Three servo motors lie side by side behind a robot's elbow, and their rear ends need one common plate that also carries a cable gland and a cover over the plugs. Seen from the motors, with the top motor's axis as origin, the others are at 38.3/-72.1 and -34.4/-72.1 mm (right/up). Each body is about 72 mm across. Its back has two M4 threads 24 mm left and right of its axis, sockets 3 mm high within a 34 mm circle, and a 58 × 2 mm O-ring around them. The M25 gland goes at 56/-171 mm, with a nut 35 mm over its corners. The cover is screwed on from the motor side, on a gasket with a 12 mm rim, and follows this plate's outline. The plugs carry 400 V, and the motor cases are earthed. Dust and splashes; 1,000 yearly.

Nothing here needs depth, so the plate is laser-cut from 3 mm 6061-T6, tumbled and painted. Three millimetres also equals the height of the sockets, which end flush in their 36 mm holes while the O-rings seal around them.

The cover's screws enter beside the motor bodies, and that sets the outline. Six of the nine 4.5 mm holes lie on a 170 mm circle around the three motors, where the heads clear the bodies by 4 mm or more. The plate is 184 mm across there, which leaves 7 mm from hole centre to edge.

Below, a foot reaches down to the gland's 25.3 mm hole. It is 60 mm wide: 35 mm for the nut, a 12 mm gasket rim on each side and 1 mm to spare. A 10 mm hollow corner joins foot and circle. Six more 4.5 mm holes fix the plate to the motors.

Paint under plain screw heads would leave plate and cover without a sure earth, though a loose wire could put 400 V on them. So one motor screw and the cover screw at the bottom of the circle each get an M4 serrated lock washer, which bites through the paint. From there the screws' threads lead on into the earthed motor case and the cover.

The part in build123d (millimetres):

```python
"""Rear plate. Seen from the motors, x runs right and y up; the top motor's axis is at (0, 175), and the motors meet the face at z = 3."""

import math
from collections import namedtuple
from build123d import *

def polar(radius, angle, about=(0, 0)):
    return (about[0] + radius * math.cos(math.radians(angle)), about[1] + radius * math.sin(math.radians(angle)))


def ring(circle, count, first=0, about=(0, 0)):
    return [polar(circle / 2, first + 360 * k / count, about) for k in range(count)]


Teeth = namedtuple("Teeth", "module count shift start end")


def centres(a, b):
    return a.module * (a.count + b.count) / 2


ELBOW_RISE = 135
SHIFT = 0.4
CLEAR = {3: 3.4, 4: 4.5, 5: 5.5, 6: 6.6, 8: 9}
SHEET = 3
WHEEL_4_TEETH = Teeth(1, 72, -SHIFT, 3, 13)
GEAR_5_TEETH, GEAR_6_TEETH = Teeth(1, 88, -SHIFT, 34, 44), Teeth(1, 82, -SHIFT, 18, 28)
WRIST_PINION_TEETH = {axis: Teeth(1, 12, SHIFT, t.start - 1, t.end + 1) for axis, t in ((4, WHEEL_4_TEETH), (5, GEAR_5_TEETH), (6, GEAR_6_TEETH))}
AXIS_4 = (0, ELBOW_RISE)
MOTOR_4_RISE = 40
WRIST_MOTOR_AT = {4: polar(MOTOR_4_RISE, 90, AXIS_4), 5: polar(centres(GEAR_5_TEETH, WRIST_PINION_TEETH[5]), -40, AXIS_4), 6: polar(centres(GEAR_6_TEETH, WRIST_PINION_TEETH[6]), 223, AXIS_4)}
GLAND_AT = (56, 4)
REAR = [(0, 127, 92), (16, 26, -10), (40, -12, 14), (72, -12, 14)]
REAR_SPOTS = [polar(85, a, (0, 127)) for a in (10, 60, 120, 170, 220, 270)] + [(37, -18), (78, -16), (82, 60)]


def belt(circles):
    """For each circle of an outline: centre, radius, the angle at which the belt meets it, and how far it wraps."""
    leaves = [math.degrees(math.atan2(b[1] - a[1], b[0] - a[0]) - math.acos((a[2] - b[2]) / math.dist(a[:2], b[:2]))) for a, b in zip(circles, circles[1:] + circles[:1])]
    return [(c[:2], c[2], meets, (goes - meets) % 360 if c[2] > 0 else -((meets - goes) % 360)) for c, meets, goes in zip(circles, leaves[-1:] + leaves, leaves)]


def outline(circles, grow=0):
    arcs = [[polar(r + grow, meets + wrap * k / 2, at) for k in range(3)] for at, r, meets, wrap in belt(circles)]
    return Face(Wire([edge for arc, after in zip(arcs, arcs[1:] + arcs[:1]) for edge in (Edge.make_three_point_arc(*arc), Edge.make_line(arc[2], after[0]))]))


def shifted(spots, by):
    return [(u + by[0], v + by[1]) for u, v in spots]


MOTOR_END = ring(48, 2)
MOTOR_END_SPOTS = [p for at in WRIST_MOTOR_AT.values() for p in shifted(MOTOR_END, at)]
# For the earth, one of these screws and the cover's screw at 270 degrees each get an M4 serrated lock washer
REAR_PLATE_HOLES = [(36, list(WRIST_MOTOR_AT.values())), (CLEAR[4], MOTOR_END_SPOTS + REAR_SPOTS), (25.3, [GLAND_AT])]
shape = REAR
thickness = SHEET
holes = REAR_PLATE_HOLES
windows = ()
plane = Plane.XY

with BuildPart() as piece:
    with BuildSketch(plane):
        add(outline(shape)) if isinstance(shape, list) else Circle(shape / 2)
        for d, spots in holes:
            with Locations(*spots):
                Circle(d / 2, mode=Mode.SUBTRACT)
        for window in windows:
            add(outline(window), mode=Mode.SUBTRACT)
    extrude(amount=thickness)

result = piece.part
```
